Close a contact case and keep its wiring in order. Datum: centre of the case's front face, y up, z forwards.

Eight terminals lie on this face, 1.5 mm thick, at x ±5.5 and ±21.5, y ±14.3. Each is 7.2 mm wide, with side wings 8.4 × 5 mm. Wires come from below, and the terminals must not lift when screws are turned. Plungers and bridges slide behind at x ±13.5; the plungers' fronts are at z −2, the bridges' at z −1.9. The case has 2.4 mm studs at (0, ±5) and (±29.2, −12.7), and M4 screws pass at (±31.3, 3.1).

Above the block a cam and spring driver sweep down to y 20.8. No loose wire may reach them, up to the housing's rim at z 33; the housing is 79 mm wide inside. The case is 54 mm wide and 10 mm deep, and the housing's floor lies at z −20.8. 240 V, 4 kV impulse, +70 °C, 20,000 a year.

The lid insulates, so it is moulded in PA6-GF30 V0. Its plate is 1.5 mm thick, flush with the terminals, and a wire can slide straight along its lane.

Barriers 1.9 mm thick and 3.5 mm high line the lanes. They overlap each terminal's wings by 0.6 mm a side and hold it down. Behind the plate, two hollowed spines stop 0.2 mm short of the plungers and 0.1 mm short of the bridges: close enough to keep the parts in, without rubbing.

A guard wall 78 mm wide and 1.8 mm thick rises to z 33 and shuts the wires off from the moving parts in front of the block. It ends at y 19.6, clear of their sweep.

Both its ends run back beside the case to z −10, from x ±27.5 to ±39. If they stopped at z 1.5 like the rest, a loose wire could pass under them, through up to 12 mm beside the case.

Behind the case 10.8 mm stay open, down to the housing's floor. The housing's designer is asked for a rib there, in line with the guard and 1.8 mm thick, from wall to wall and from the floor up to z −10.3. It should join the bosses close beside it, as a gap of 0.6 mm or less is too thin for the die's steel. Until the housing has this rib, a loose wire can still reach the cam from behind the case.

The two middle studs locate the lid in 2.5 mm holes. The outer two pass through 3.1 × 2.6 mm slots, because case and lid may shrink unequally. Two tongues 3 mm deep enter the case between the sets and lengthen the leakage path.

CAD program (CadQuery, mm):

```python
"""Contact lid. It lies flush with the terminals, so that every wire comes in along its lane from the cable's side."""

import cadquery as cq

SET_X = 13.5
BLOCK_Z = -43
CASE_W, CASE_L, CASE_H, CASE_WALL, SLIGHT = 54, 38, 10, 1.5, 0.6
EAR_X = 31.3
EAR_Y = 3.1
EAR_D = 8
EAR_HOLE = 4.5
STUD_D = 2.4
STUD_HEAD_D = 4.2
STUD_PLAY = 0.1
STUD_SLOT = 3.1
STUDS = [(0, 5), (0, -5), (29.2, -12.7), (-29.2, -12.7)]
POLE_X = 8
POLE_Y = 14.3
CHAMBER_Y = 9
TERMINAL_T = 1.5
TERMINAL_W = 7.2
TERMINAL_END = 3.6
WING_W, WING_L = 8.4, 5
TERMINAL_PLAY = 0.1
BARRIER_T, BARRIER_H, TONGUE_W, TONGUE_H = 1.9, 3.5, 1.2, 3
GUARD_Y, GUARD_T, GUARD_W = 17.8, 1.8, 78
GUARD_PLAY = 0.5  # between the case's sides and the guard's ends
STEM_W = 5
SLIDE_PLAY = 0.2
PLUNGER_FRONT = 8
SEAT_Y = CASE_WALL - CASE_L / 2
SIDES = (1, -1)
LANES = [s * SET_X + side * POLE_X for s in SIDES for side in SIDES]


def block_outline(top, bottom, height):
    """Of case and lid, with an ear for each screw and a lug for each outer stud."""
    return (
        cq.Workplane("XY")
        .moveTo(0, (top + bottom) / 2)
        .rect(CASE_W, top - bottom)
        .extrude(height)
        .edges("|Z")
        .fillet(1)
        .moveTo(0, EAR_Y)
        .slot2D(2 * EAR_X + EAR_D, EAR_D)
        .extrude(height)
        .moveTo(0, STUDS[-1][1])
        .slot2D(2 * abs(STUDS[-1][0]) + STUD_SLOT - STUD_D + STUD_HEAD_D, STUD_HEAD_D)
        .extrude(height)
    )


low, leg, end = PLUNGER_FRONT + SLIDE_PLAY - CASE_H, CHAMBER_Y - TERMINAL_T - TERMINAL_PLAY, POLE_Y + TERMINAL_END + TERMINAL_PLAY

lid = (
    block_outline(GUARD_Y + GUARD_T, -GUARD_Y, TERMINAL_T)
    # a close window for each terminal
    .pushPoints([(x, side * POLE_Y) for x in LANES for side in SIDES])
    .rect(WING_W + TERMINAL_PLAY, WING_L + 2 * TERMINAL_PLAY)
    .cutBlind(TERMINAL_T)
    .pushPoints([(x, side * (end + leg) / 2) for x in LANES for side in SIDES])
    .rect(TERMINAL_W + TERMINAL_PLAY, end - leg)
    .cutBlind(TERMINAL_T)
    # the middle studs locate the lid
    .pushPoints(STUDS[:2])
    .circle((STUD_D + STUD_PLAY) / 2)
    .cutBlind(TERMINAL_T)
    # the outer ones stand in slots, which take up unequal shrinkage
    .pushPoints(STUDS[2:])
    .slot2D(STUD_SLOT, STUD_D + 2 * STUD_PLAY)
    .cutBlind(TERMINAL_T)
    .pushPoints([(EAR_X, EAR_Y), (-EAR_X, EAR_Y)])
    .circle(EAR_HOLE / 2)
    .cutBlind(TERMINAL_T)
)

# barriers line the lanes and hold the terminals down by their wings
top = cq.Workplane("XY", origin=(0, 0, TERMINAL_T))
barrier_x = [x + side * (TERMINAL_W + BARRIER_T) / 2 for x in LANES for side in SIDES]
barriers = (
    top.pushPoints([(x, 0.25) for x in barrier_x if abs(x) > BARRIER_T])
    .rect(BARRIER_T, 2 * GUARD_Y + 0.5)
    .extrude(BARRIER_H, taper=1)
)
lid = lid.union(barriers)
# the two middle ones are joined, and leave the centre free
for y0, y1 in ((-GUARD_Y, -leg), (leg, GUARD_Y + 0.5)):
    lid = lid.union(
        top.moveTo(0, (y0 + y1) / 2).rect(2 * BARRIER_T, y1 - y0).extrude(BARRIER_H, taper=1)
    )

# guard walls the wires off from cam, driver and spring in front of the block, up to the housing's rim
guard = (
    top.moveTo(0, GUARD_Y + GUARD_T / 2)
    .rect(GUARD_W, GUARD_T)
    .extrude(-BLOCK_Z - CASE_H - TERMINAL_T, taper=SLIGHT)
)
lid = lid.union(guard)

# its ends run back beside the case, as far as the case's back; the way behind stays open until the housing has a rib there
end_in, end_out = CASE_W / 2 + GUARD_PLAY, GUARD_W / 2
guard_ends = (
    top.pushPoints([(s * (end_in + end_out) / 2, GUARD_Y + GUARD_T / 2) for s in SIDES])
    .rect(end_out - end_in, GUARD_T)
    .extrude(-CASE_H - TERMINAL_T, taper=SLIGHT)
)
lid = lid.union(guard_ends)

# spines hold down plungers, bridges and springs
spine_l = CASE_L / 2 - SEAT_Y
spines = (
    cq.Workplane("XY")
    .pushPoints([(s * SET_X, SEAT_Y + SLIDE_PLAY + spine_l / 2) for s in SIDES])
    .rect(STEM_W + 0.4, spine_l)
    .extrude(low, taper=1)
)
lid = lid.union(spines)

grooves = (
    top.pushPoints([(s * SET_X, 0) for s in SIDES])
    .slot2D(CASE_L - 6, 2.4, 90)
    .extrude(low + CASE_WALL - TERMINAL_T, taper=1)
)
lid = lid.cut(grooves)

# tongues lengthen the creepage path between the two sets
tongues = (
    cq.Workplane("XY")
    .pushPoints([(0, side * (GUARD_Y + CHAMBER_Y + 0.5) / 2) for side in SIDES])
    .rect(TONGUE_W, GUARD_Y - CHAMBER_Y - 0.5)
    .extrude(-TONGUE_H, taper=SLIGHT)
)
lid = lid.union(tongues)

result = lid
```
